This is the surface that the patient lies on, on a table for X-ray imaging. Measure x from the top's rear end and y from its middle line.

It is carried on rigid foam and bonded to it. At the rear a laminate bar 40 mm wide takes the foam's place under it, and round the nose a band 8 mm wide; it is bonded to these too. Along both edges it lies on the side frame, from y = 230 to 250, flush with the frame's face. From x = 330 to 2,148 what it meets there is a carbon strip, set in the frame and bonded to the skin. It runs straight to x = 2,148, then narrows to a nose 388 mm wide that ends at x = 2,212 in a 500 mm radius. Across, the surface is dished 14.6 mm deep: a 1,000 mm radius in the middle and 800 mm radii toward flat rims that begin at y = 229.

It carries 227 kg lying. X-rays pass through it, and it may use up to 1 mm of aluminium equivalent, evenly, without ribs or joints. It is wiped with disinfectant. 150 a year.

An even image calls for one sheet of constant thickness, and disinfectant calls for a closed, hard surface. Phenolic laminate of 2 mm gives both. I estimate about 0.65 mm of aluminium equivalent for it, to be measured.

Moulding the dish would need a tool over two metres long. It isn't needed, because the dish curves in one direction only and gently. Springing a 2 mm sheet to an 800 mm radius strains its faces by 1 / 800 = 0.13 %, which laminate stands cold. So the skin is cut flat by laser and pressed onto the dished foam while the adhesive cures. The foam then holds the shape and supports the sheet against local loads.

The sheet is 500 mm wide once dished, so 20 mm on each side rest on the frame. The nose is cut in the same pass.

The part in CadQuery (millimetres):

```python
"""Upper skin. x = 0 lies 400 mm ahead of the top's rear end, and z = 0 is the upper face of the flat rims."""

import math
import cadquery as cq

TOP_HALF = 275
TOP_T = 32
ROOT_X = -400
RAIL_STOP = 1748
NOSE_X = 1812
SKIN_T = 2
SKIN_HALF = 250
DISH_R, DISH_ANGLE, DISH_FLAT, DISH_BLEND = 1000, 7, 10, 800
NOSE_CORNER = (1757, 168, 26)
NOSE_R = 500
BOW_WINDOW_HALF = 198


def polar(radius, degrees, centre=(0, 0)):
    return (centre[0] + radius * math.cos(math.radians(degrees)), centre[1] + radius * math.sin(math.radians(degrees)))


DISH_DEPTH = (DISH_R + DISH_BLEND) * (1 - math.cos(math.radians(DISH_ANGLE))) + DISH_FLAT * math.sin(math.radians(DISH_ANGLE))
DISH_HALF = (DISH_R + DISH_BLEND) * math.sin(math.radians(DISH_ANGLE)) + DISH_FLAT * math.cos(math.radians(DISH_ANGLE))
DISH_CENTRE, BLEND_CENTRE = (0, DISH_R - DISH_DEPTH), (DISH_HALF, -DISH_BLEND)


def above_dish(depth):
    """All that lies above a face that deep under the lying surface."""
    hollow_end = polar(DISH_R + depth, DISH_ANGLE - 90, DISH_CENTRE)
    blend = [polar(DISH_BLEND - depth, 90 + a, BLEND_CENTRE) for a in (DISH_ANGLE, DISH_ANGLE / 2, 0)]
    near_blend = [(-y, z) for y, z in blend]
    return (
        cq.Workplane("YZ")
        .workplane(offset=ROOT_X - 20)
        .moveTo(-TOP_HALF, -depth)
        .lineTo(*near_blend[2])
        .threePointArc(near_blend[1], near_blend[0])
        .lineTo(-hollow_end[0], hollow_end[1])
        .threePointArc((0, -DISH_DEPTH - depth), hollow_end)
        .lineTo(*blend[0])
        .threePointArc(blend[1], blend[2])
        .lineTo(TOP_HALF, -depth)
        .lineTo(TOP_HALF, 20)
        .lineTo(-TOP_HALF, 20)
        .close()
        .extrude(NOSE_X - ROOT_X + 40)
    )


def deck_outline(start, half):
    """The deck in plan from start to its rounded nose."""
    x, y, r = NOSE_CORNER
    nose = (NOSE_X - NOSE_R, 0)
    fillet_r = BOW_WINDOW_HALF - y - r
    # direction in which the straight between nose and corner faces
    normal = math.degrees(math.atan2(y, x - nose[0]) - math.acos((NOSE_R - r) / math.hypot(x - nose[0], y)))
    corner = [polar(r, a, (x, y)) for a in (normal, (normal + 90) / 2, 90)]
    inner = polar(fillet_r, 225, (RAIL_STOP + fillet_r, BOW_WINDOW_HALF))
    return (
        cq.Workplane("XY")
        .moveTo(start, -half)
        .lineTo(RAIL_STOP, -half)
        .lineTo(RAIL_STOP, -BOW_WINDOW_HALF)
        .threePointArc((inner[0], -inner[1]), (RAIL_STOP + fillet_r, -y - r))
        .lineTo(corner[2][0], -corner[2][1])
        .threePointArc((corner[1][0], -corner[1][1]), (corner[0][0], -corner[0][1]))
        .lineTo(*polar(NOSE_R, -normal, nose))
        .threePointArc((NOSE_X, 0), polar(NOSE_R, normal, nose))
        .lineTo(*corner[0])
        .threePointArc(corner[1], corner[2])
        .lineTo(RAIL_STOP + fillet_r, y + r)
        .threePointArc(inner, (RAIL_STOP, BOW_WINDOW_HALF))
        .lineTo(RAIL_STOP, half)
        .lineTo(start, half)
        .close()
    )


skin = (
    deck_outline(ROOT_X, SKIN_HALF)
    .extrude(-TOP_T)
    .intersect(above_dish(SKIN_T))
    .cut(above_dish(0))
)

result = skin
```
